Field crews open this cover to change a drone's batteries, in sun and rain. It closes a round hatch; heights count from the deck round it. A soft foam ring on the deck, 185 to 194 mm in radius and 3 mm thick, should be pressed by about a third. The strapped batteries rise 33.5 mm above the deck, 195 mm wide, from 55 mm ahead of the hatch's centre to 105 mm behind it. Ahead of them the flight controller rises 18 mm above the deck, 70 mm wide, from 77.5 to 122.5 mm ahead of the centre. A hinge piece will be bonded to the rear flank. Two latch keepers, 32 mm either side of the middle and 163 mm ahead of the centre, need a flat seat on top, and each latch pulls with 20 N. Two cord eyes need a flat seat beneath the front. We build 60 a year.

At 60 a year a vacuum-forming tool is affordable where an injection mould isn't. ASA keeps its colour and toughness in sunlight, and a 2 mm wall is light enough to lift with one hand.

The rim is trimmed level 2 mm above the deck, which presses the foam by 1 mm. Its outer radius of 193.5 mm keeps the whole edge on the ring. From there the flank only narrows upward, so the lid leaves its form freely.

The roof stands 48 mm above the deck and clears the batteries by about 11 mm. Ahead of the centre it falls at 13 degrees, still 5 mm clear of the batteries' front edge and over 4 mm clear of the flight controller's. This slope is flat across, so keepers and cord eyes can be bonded to it without shaped feet. The upper edge is rounded to 6 mm, which lets the sheet draw without thinning sharply. The top has a shallow recess, 128 x 40 mm.

The model, in CadQuery:

```python
"""Lid. The deck is at z = 609, the hatch's centre at x = y = 0, and the front points to -y."""

import math
import cadquery as cq

SHELL_WALL = 2
BODY_R = 207
LID_ROWS = [(603, 194, 194), (611, 193.5, 193.5), (619, 191, 192), (632, 176, 186), (647, 154, 175), (662, 129, 160)]  # z, half width, half length
LID_Z, LID_TOP, LID_CREASE, LID_SLOPE, LID_STEP, LID_TAIL, LID_EDGE = 611, 657, -21, 13, 108, 647, 6
LID_RECESS, LID_RECESS_Y = (128, 40, 1.5), 37


def outline(*corners):
    """A wire in the YZ plane through corners (u, v); a third figure rounds that corner."""
    points = [cq.Vector(0, c[0], c[1]) for c in corners]
    face = cq.Face.makeFromWires(cq.Wire.makePolygon(points, close=True))
    for point, (_, _, *r) in zip(points, corners):
        if r:
            vertex = min(face.Vertices(), key=lambda v: (v.Center() - point).Length)
            face = face.fillet2D(r[0], [vertex])
    return face.outerWire()


def lid_roof(y):
    """The height of the lid's front slope."""
    return LID_TOP + (y - LID_CREASE) * math.tan(math.radians(LID_SLOPE))


def lid_form(inset):
    """The lid so far inside its skin; it runs on below the rim."""
    def skin_line(column):
        skin = cq.Edge.makeSpline([cq.Vector(row[column], row[0], 0) for row in LID_ROWS])
        points = []
        for k in range(25):
            p, t = skin.positionAt(k / 24), skin.tangentAt(k / 24)
            points.append(p + cq.Vector(-t.y, t.x, 0) * inset)
        return cq.Edge.makeSpline(points)

    def half_size(line, z):
        """Where the line, which rises all the way, reaches height z."""
        low, high = line.paramAt(0), line.paramAt(1)
        for _ in range(60):
            middle = (low + high) / 2
            if line.positionAt(middle, mode="parameter").y < z:
                low = middle
            else:
                high = middle
        return line.positionAt((low + high) / 2, mode="parameter").x

    side = outline((-230, 580), (-230, lid_roof(-230)), (LID_CREASE, LID_TOP, 90), (LID_STEP, LID_TOP, 14), (LID_STEP + 16, LID_TAIL, 14), (230, LID_TAIL), (230, 580))
    if inset:
        side = side.offset2D(-inset)[0]

    across, along = skin_line(1), skin_line(2)
    sections = [
        cq.Wire.makeEllipse(half_size(across, z), half_size(along, z), cq.Vector(0, 0, z), cq.Vector(0, 0, 1), cq.Vector(1, 0, 0))
        for z in range(LID_Z - 6, LID_TOP + 3, 3)
    ]
    form = cq.Workplane(obj=cq.Solid.makeLoft(sections)).intersect(
        cq.Workplane("YZ").add(side).toPending().extrude(220, both=True)
    )

    flank = max(form.faces("%BSPLINE").vals(), key=lambda f: f.Area())
    rim = [e for e in flank.Edges() if min(e.startPoint().z, e.endPoint().z) > LID_Z]
    form = form.newObject(rim).fillet(LID_EDGE - inset)

    length, width, depth = LID_RECESS
    floor, mouth = [
        cq.Sketch()
        .rect(length + 2 * grow + inset / 2, width + 2 * grow + inset / 2)
        .vertices()
        .fillet(8 + grow + inset / 4)
        for grow in (0, 5)
    ]
    recess = (
        cq.Workplane("XY", origin=(0, LID_RECESS_Y, LID_TOP - inset - depth))
        .placeSketch(floor, mouth.moved(cq.Location(cq.Vector(0, 0, depth + 1))))
        .loft()
    )
    return form.cut(recess)


below = cq.Workplane("XY", origin=(0, 0, LID_Z)).rect(2 * BODY_R, 2 * BODY_R).extrude(-20)
lid = lid_form(0).cut(below).cut(lid_form(SHELL_WALL))

result = lid
```
